- This part joins a reducer's turning output to a robot's forearm and carries the cable tube through the joint.
- Datum: the output's face, z forward, angles from one common line.
- Reducer: output 97 mm across, twelve M5 threads on 72 mm from 15°, a 4 mm pin at 0°, and an O-ring of 58 mm bore in its face. Its fixed nose ends at z = -8.
- Forearm: face at z = 16, 150 mm across, with a 100 H7 recess 5 mm deep and a 94 mm bore behind it, which leaves room for the M5 screws' heads. Eight M6 screws on 136 mm from 22.5°, a 6 mm dowel at 0°.
- Cable tube: 31 mm seat, 20 mm long, pressed in from the front.
- Zero mark: the fixed gear case has a notch 5 mm wide at 0°. One in this part's rim lines up with it when the joint is at zero.
- Loads: bending no more than 1,030 N m, torque 170 N m.
- 400 a year.

Two screw circles of different size have to meet on one axis, so a turned disc goes between them. It is 7075-T6, which keeps the arm light and gives strong threads.

At the back, a 97 mm recess, 5 mm deep, centres on the output, and its flat floor closes the O-ring. At the front, a 99.92 mm spigot, 4 mm high, centres the forearm. The rim is 21 mm thick and turns 3 mm clear of the reducer's nose. The middle is 20 mm thick, which is the length the tube's seat needs.

With 1,030 N m of bending, the most loaded M5 screw takes 4 x 1,030 / (12 x 0.072) = 4.8 kN and the M6 screw 3.8 kN. Both are below the preload of class 12.9 screws. The M6 threads are blind, 16 mm deep.

The part in CadQuery (millimetres):

```python
"""J4 output flange. z = 0 is the forearm's face, 16 mm in front of the output's face; z points forward."""

import math
import cadquery as cq

PLAY = 0.04
LEAD = 0.5  # lead-in chamfers
MARK_W = 5  # zero marks: a milled notch on each side of each joint, which a setting blade lines up

# hollow shaft strain wave gearbox, size 32, 50 to 1, 76 N m, on a crossed roller bearing
J4_OUT_D, J4_OUT_Z, J4_OUT_PCD = 97, 25, 72
J4_PIN_D, J4_PIN_LENGTH = 4, 12  # the dowel that clocks the output
J4_SEAT_X = 215
J4_TUBE_SEAT = 31  # pressed in
PILOT_H = 5
ROOT_D, ROOT_PCD, ROOT_PILOT, ROOT_X = 150, 136, 100, 256
SPIGOT_H = 4


def blind_hole(d, depth, drill, drilled, lead=0):
    """A cutter for a hole down from the origin. A blind one ends in the drill's point, past its depth."""
    r = d / 2
    mouth = [(r + lead, 0), (r, -lead)] if lead else [(r, 0)]
    point = drilled + drill / 2 * math.tan(math.radians(20))
    return (
        cq.Workplane("XZ")
        .polyline([(0, 0), *mouth, (r, -depth), (drill / 2, -depth), (drill / 2, -drilled), (0, -point)])
        .close()
        .revolve(360, (0, 0, 0), (0, 1, 0))
    )


ROOT_BACK = J4_SEAT_X + J4_OUT_Z - PILOT_H - ROOT_X
OUTPUT_FACE = ROOT_BACK + PILOT_H
OUTPUT_FLANGE_GRIP = SPIGOT_H - OUTPUT_FACE

out_r = J4_OUT_D / 2
root_r = ROOT_D / 2
spigot_r = (ROOT_PILOT - 2 * PLAY) / 2
seat_r = J4_TUBE_SEAT / 2

# The turned body, with its outside corners chamfered
flange = (
    cq.Workplane("XZ")
    .polyline([
        (out_r, ROOT_BACK + LEAD), (out_r + LEAD, ROOT_BACK),
        (root_r - LEAD, ROOT_BACK), (root_r, ROOT_BACK + LEAD),
        (root_r, -LEAD), (root_r - LEAD, 0),
        (spigot_r, 0),
        (spigot_r, SPIGOT_H - LEAD), (spigot_r - LEAD, SPIGOT_H),
        (seat_r + LEAD, SPIGOT_H), (seat_r, SPIGOT_H - LEAD),
        (seat_r, OUTPUT_FACE + LEAD), (seat_r + LEAD, OUTPUT_FACE),
        (out_r, OUTPUT_FACE),
    ])
    .close()
    .revolve(360, (0, 0, 0), (0, 1, 0))
)

# holes for the output's screws
output_bolts = (
    cq.Workplane("XY", origin=(0, 0, OUTPUT_FACE))
    .polarArray(J4_OUT_PCD / 2, 15, 360, 12)
    .circle(5.5 / 2)
    .extrude(OUTPUT_FLANGE_GRIP)
)

# hole for the output's dowel, reamed undersize: a dowel is pressed in
output_dowel = (
    blind_hole(J4_PIN_D - 0.02, J4_PIN_LENGTH / 2 + 0.5, drill=3.8, drilled=J4_PIN_LENGTH / 2 + 2, lead=LEAD)
    .rotate((0, 0, 0), (1, 0, 0), 180)
    .translate((J4_OUT_PCD / 2, 0, OUTPUT_FACE))
)

# threads for the forearm, M6
thread = blind_hole(6, 16, drill=5, drilled=18.5).val()
forearm_threads = (
    cq.Workplane("XY")
    .polarArray(ROOT_PCD / 2, 22.5, 360, 8)
    .eachpoint(lambda loc: thread.moved(loc), True)
)

# hole for the forearm's dowel
forearm_dowel = blind_hole(6 - 0.02, 10.5, drill=5.8, drilled=12, lead=LEAD).translate((ROOT_PCD / 2, 0, 0))

# zero mark: its round end is centred on the inner radius, and it runs out past the outer one
mark_inner = root_r - 0.5
mark_long = root_r - mark_inner + MARK_W
zero_mark = (
    cq.Workplane("XY", origin=(0, 0, ROOT_BACK))
    .center(mark_inner + mark_long / 2, 0)
    .slot2D(mark_long + MARK_W, MARK_W)
    .extrude(6)
)

result = (
    flange
    .cut(output_bolts)
    .cut(output_dowel)
    .cut(forearm_threads)
    .cut(forearm_dowel)
    .cut(zero_mark)
)
```
